- The top frame of an enclosed bench machine has two long rails, front and rear, each about 1.6 m between corners. This part links them at mid-length so that they do not bow apart.
- Datum: the lower edge of the rear rail's inner face. The front rail's inner face is parallel to it, 702 mm away.
- Each rail has an M4 thread 9 mm above its lower edge, and a groove from 14 to 22 mm above it. The rails are 35 mm high.
- Load: 50 N outward, when someone pulls at the front rail.
- A moving arm passes 18 mm below the rails' lower edges. Nothing may stand above their tops.
- Seen from above by the operator; dry room.
- Quantity: 200 a year.

The link carries a small pull across 702 mm and must stay within the rails' height. A strip of 2 mm aluminium 5052-H32, 16 wide, is laser-cut and folded down at both ends. This alloy bends without cracking at an inner radius equal to its thickness.

The strip's top lies 30 mm above the rails' lower edges, 5 below their tops. The ends reach down to 2 mm above those edges, so the arm passes clear. Each end has a 4.5 mm hole at the rail's thread, below the groove.

The pull runs 20 mm above the screws. The long strip is too limp to hold its bends square, so the ends are bent most at the screws, by 50 x 20 = 1,000 N mm. The hole leaves 16 - 4.5 = 11.5 mm of width there. On 11.5 x 2² / 6 = 7.7 mm³ that is 130 MPa, about two thirds of yield. The strip is painted to match the frame.

The part in FreeCAD (millimetres):

```python
"""Tie. x runs along the rails from the tie's middle, y from the rear rail's outer face to the front, z up from the bench.
The lower edge of the rear rail's inner face lies at y = 35, z = 868."""

import FreeCAD as App
import Part
from FreeCAD import Vector

DEPTH = 772
TOP_RAIL = 35
TIE_WIDE, TIE_TOP, TIE_SCREW_Z = 16, 898, 877
CLEAR = {2: 2.4, 2.5: 2.9, 3: 3.4, 4: 4.5, 5: 5.5, 6: 6.6, 10: 11}


def rounded_block(back, front, low, top, radius):
    """A block as wide as the tie, with its top edges along x rounded."""
    block = Part.makeBox(TIE_WIDE, front - back, top - low, Vector(-TIE_WIDE / 2, back, low))
    edges = [e for e in block.Edges
             if abs(e.CenterOfMass.z - top) < 1e-6 and abs(e.CenterOfMass.x) < 1e-6]
    return block.makeFillet(radius, edges)


def make_tie():
    back, front, low = TOP_RAIL, DEPTH - TOP_RAIL, TIE_SCREW_Z - 7
    thick = 2
    # bent at each corner to an inner radius of one thickness
    outer = rounded_block(back, front, low, TIE_TOP, 2 * thick)
    inner = rounded_block(back + thick, front - thick, low - 1, TIE_TOP - thick, thick)
    screws = Part.makeCylinder(CLEAR[4] / 2, front - back, Vector(0, back, TIE_SCREW_Z), Vector(0, 1, 0))
    return outer.cut(inner).cut(screws)


result = make_tie()
Part.show(result)
```
